- Drives a toothed belt from a servo motor to a robot's forearm roll axis.
- Datum: the motor's mounting face, z along its shaft.
- Shaft: 14 mm, ends at z = 30. Its 5 mm key lies from z = 10 to 28 and stands 2 mm proud.
- Belt: HTD, 5 mm pitch, 9 mm wide, running at z = 20 to 29. The driven pulley has 52 teeth, and the ratio is 1.73:1. That pulley keeps the belt from running off away from the motor.
- Torque: 0.9 N m steady, 2 N m peak, both ways.
- The motor is drawn out backward with this pulley on it, through a 52 mm hole, while the belt stays behind.
- The belt room reaches from z = 8 to 34. It is closed and dry.
- 400 a year.

The ratio asks for 52 / 1.73 = 30 teeth, which makes the toothed part 46.6 mm across. It is 11 mm wide, so the belt has 1 mm spare on either side.

There is one rim only, 3 mm thick, on the motor's side. A rim at the shaft's end would catch the belt when the motor is drawn out. At 50 mm it still passes the 52 mm hole.

The key drives. At 2 N m it presses with 2 / 0.007 = 290 N on 12 x 2 mm, or 12 MPa, which 7075 bears easily. An M4 set screw opposite the key only keeps the pulley from creeping along the shaft. Its hole opens in a tooth groove, and the screw sits below the groove's floor, clear of the belt.

The blank is turned, the grooves are milled and the keyway is broached. The 3.2 mm end mill stands parallel to the bore and comes in from the shaft's end, where there is no rim, so it cuts each groove square up to the rim. Held across the bore, it would leave the last 1.6 mm rounded, and the belt, which runs 1 mm from the rim, would ride on 0.6 mm of that. The grooves are 11 mm long, so the cutter needs flutes of 3.4 times its diameter, which is common for aluminium.

CAD program (CadQuery, mm):

```python
"""A4 motor pulley. Here z = 0 is the shaft's end, 30 mm from the motor's mounting face, and z rises toward the motor."""

import math
import cadquery as cq

HUB_KEYS = {14: (5, 2.3)}  # DIN 6885: width and depth of the way in a hub of this bore
BELT_PITCH = 5
BELT_CORD = 0.57
GROOVE = 3.2
GROOVE_DEPTH = 2.2
PULLEY_WIDTH, PULLEY_RIM = 11, 3


def pulley_d(teeth):
    return round(teeth * BELT_PITCH / math.pi - 2 * BELT_CORD, 2)


def motor_pulley(teeth, bore_d, m, chamfer=0.3):
    """Teeth from z = 0, the rim beyond them. A key drives it; the set screw in the groove opposite only keeps it on the shaft."""
    d, end = pulley_d(teeth), PULLEY_WIDTH + PULLEY_RIM
    r, rim, bore, c = d / 2, round(d + 3) / 2, bore_d / 2, chamfer

    wheel = (
        cq.Workplane("XZ")
        .polyline([
            (bore + c, 0), (r - c, 0), (r, c),
            (r, PULLEY_WIDTH), (rim - c, PULLEY_WIDTH), (rim, PULLEY_WIDTH + c),
            (rim, end - c), (rim - c, end),
            (bore + c, end), (bore, end - c), (bore, c),
        ])
        .close()
        .revolve(360, (0, 0), (0, 1))
    )

    # milled from z = 0 with the cutter parallel to the bore, so square at the rim
    grooves = (
        cq.Workplane("XY")
        .polarArray(r, 0, 360, teeth)
        .slot2D(2 * GROOVE_DEPTH, GROOVE)
        .extrude(PULLEY_WIDTH)
    )

    width, depth = HUB_KEYS[bore_d]
    keyway = cq.Workplane("XY").box(bore + depth, width, end, centered=(False, True, False))

    set_screw = (
        cq.Workplane("YZ", origin=(-r, 0, PULLEY_WIDTH / 2))
        .circle(m / 2)
        .extrude((d - bore_d) / 2 + 1)
    )

    return wheel.cut(grooves).cut(keyway).cut(set_screw)


result = motor_pulley(teeth=30, bore_d=14, m=4)
```
